- Holds one end of a swivelling block through which an air muscle opens the thumb of a hand exoskeleton. A second ear holds the other end.
- Lies flat on the outside of a 5 mm plastic lever, which has two tapped M3 holes for it. From the rear one, with x to the thumb tip and y up, the other is at (17.6, 0.5).
- The block's trunnion, 4.5 mm across, enters from the lever's side at (−2.2, 18.5), reaches 3.8 mm past the lever's face and swivels about 36°.
- The muscle pulls with up to 95 N toward the elbow, half of it on this part.
- The outside faces the wearer's hand: nothing may stand proud.
- 30 a year, used indoors.

Half the pull, 48 N, acts 18.5 mm above the screws. The 0.9 N m that results loads them with about 50 N each across their 17.6 mm spacing. Each also takes 24 N, its half of the 48 N itself, so it bears less than 75 N in all. That is light work for a 5 mm polycarbonate plate, and its thickness covers the trunnion's 3.8 mm with 1.2 mm to spare, so the end stays inside.

The trunnion's hole is 5 mm, a loose fit that lets a printed pin swivel without binding. A 4.7 mm radius round it leaves a 2.2 mm wall. Bearing pressure is only 48 / (4.5 × 3.8) = 2.8 MPa.

Both screw holes are countersunk to 6.3 mm on the outer face, which keeps the heads flush on the hand's side. The lower and rear edges are hollowed between the hubs, and the front one bows outward. Profile, holes and countersinks are all milled from that one face.

The part in build123d (millimetres):

```python
"""Far ear, with its outer face on Z = 0 and the face on the lever at Z = 5.

The origin is the lever's pivot, X runs toward the elbow and Y up: the rear screw is at (-16.7, 19)."""

import cmath
import math
from build123d import *

SHEET = 5
M3_FIT = 3.2
M3_SUNK = 6.3
EDGE = 0.3
PIN_SNUG = 2.98
PIN_HOLE = 3.05
SLEEVE_TIGHT = 4.97
SLEEVE_HOLE = 5.05
CLAMP_PIN_HOLE = 4.02
REAMED = PIN_SNUG, PIN_HOLE, CLAMP_PIN_HOLE, SLEEVE_TIGHT, SLEEVE_HOLE
HUB_R = 4.5
TRUNNION = (-14.5, 37.5)
EAR_SCREWS = ((-34.3, 19.5), (-16.7, 19))
TRUNNION_HOLE = 5
FLIP = Rot(180, 0, 0)


def hub(at, r):
    """A circle that the outline runs round; hollow if r is negative."""
    return complex(*at), r, 0


def corner(x, y, r=0):
    return complex(x, y), 0, r


def xy(p):
    return p.real, p.imag


def outline(items):
    """The face inside the tangents from each hub or corner to the next."""
    runs = []
    for (a, ra, _), (b, rb, _) in zip(items, items[1:] + items[:1]):
        way = (b - a) / abs(b - a) * cmath.exp(1j * math.asin((ra - rb) / abs(b - a)))
        runs.append([a - 1j * way * ra, b - 1j * way * rb, way])
    for (_, _, r), before, after in zip(items, runs[-1:] + runs, runs):
        back = r * math.tan(abs(cmath.phase(after[2] / before[2])) / 2)
        before[1], after[0] = before[1] - back * before[2], after[0] + back * after[2]
    edges = []
    for (a, b, way), (c, _, _) in zip(runs, runs[1:] + runs[:1]):
        edges.append(Edge.make_line(xy(a), xy(b)))
        if abs(c - b) > 1e-6:
            edges.append(Edge.make_tangent_arc(xy(b), xy(way), xy(c)))
    return Face(Wire(edges))


def plate(face, holes, thickness=SHEET, slots=(), sunk=(), under=False):
    """A flat piece on Z = 0, with holes (place, diameter), slots and countersunk holes. Lead-ins and countersinks are on top, or under it."""
    side = lambda at: Pos(*at) * FLIP if under else Pos(*at, thickness)
    with BuildPart() as flat:
        extrude(face, amount=thickness, dir=(0, 0, 1))
        for cut in slots:
            extrude(cut, amount=thickness, dir=(0, 0, 1), mode=Mode.SUBTRACT)
        for at, d in holes:
            with Locations(side(at)):
                if d in REAMED:
                    CounterSinkHole(d / 2, d / 2 + EDGE, counter_sink_angle=90)
                else:
                    Hole(d / 2)
        for at in sunk:
            with Locations(side(at)):
                CounterSinkHole(M3_FIT / 2, M3_SUNK / 2, counter_sink_angle=90)
    return flat.part


under = True

face = outline([hub(EAR_SCREWS[0], HUB_R), hub((-25.5, 21.3), -4.2), hub(EAR_SCREWS[1], HUB_R), hub((-4.5, 28), -9), hub(TRUNNION, 4.7), corner(-33, 33, 25)])

result = plate(face, [(TRUNNION, TRUNNION_HOLE)], sunk=EAR_SCREWS, under=under)
```
